Wanted: the rim for a small rover wheel, 4 a year.

A solid foam tyre, 120 mm wide with a 180 mm bore, sits on the outside over its full width. Inside, one flat disc at each end joins the rim to the hub. Both discs are 3 mm aluminium and will be cut 0.3 mm smaller than whatever bore you choose. The outboard disc is welded in. The inboard one has to slide in and centre the rim without being fixed to it, so the bore must be round at both ends.

The wheel takes 1,000 N when it lands and 20 N m of torque. Sand and sun are constant. Wheel mass should be low, since the whole rover may weigh only 50 kg.

The tyre fixes the outside at 180 mm and the length at 120 mm, which leaves the wall to choose. Bending as a whole does not set it: as a beam between its discs, a thin tube of this diameter sees under 1 MPa at 1,000 N, and the foam spreads the load over the wall. Mass does. With a 1.5 mm wall the rim weighs π × 178.5 × 1.5 × 120 mm³ × 2.7 g/cm³ = 0.27 kg.

The material is 6061, which welds to the outboard disc. Drawn tube is not round enough for discs that fit within 0.3 mm, so the rim is bored from thicker tube, half from each end. Full-circle soft jaws keep the thin wall from being squeezed out of round.

There are no beads, steps or holes. The tyre is bonded over its whole width and needs no edge to hold it. Paint goes on after welding, with the last 5 mm of the bore masked at the inboard end. A coat of 0.05 to 0.1 mm would take 0.1 to 0.2 mm off the bore there, and with as much again on the disc's edge the 0.3 mm could be gone and the disc would not slide in.

The model, in CadQuery:

```python
"""Rim."""

import cadquery as cq

WHEEL_W = 120
RIM_D = 180
RIM_WALL = 1.5

result = (
    cq.Workplane("XY")
    .circle(RIM_D / 2)
    .circle(RIM_D / 2 - RIM_WALL)
    .extrude(WHEEL_W)
)
```
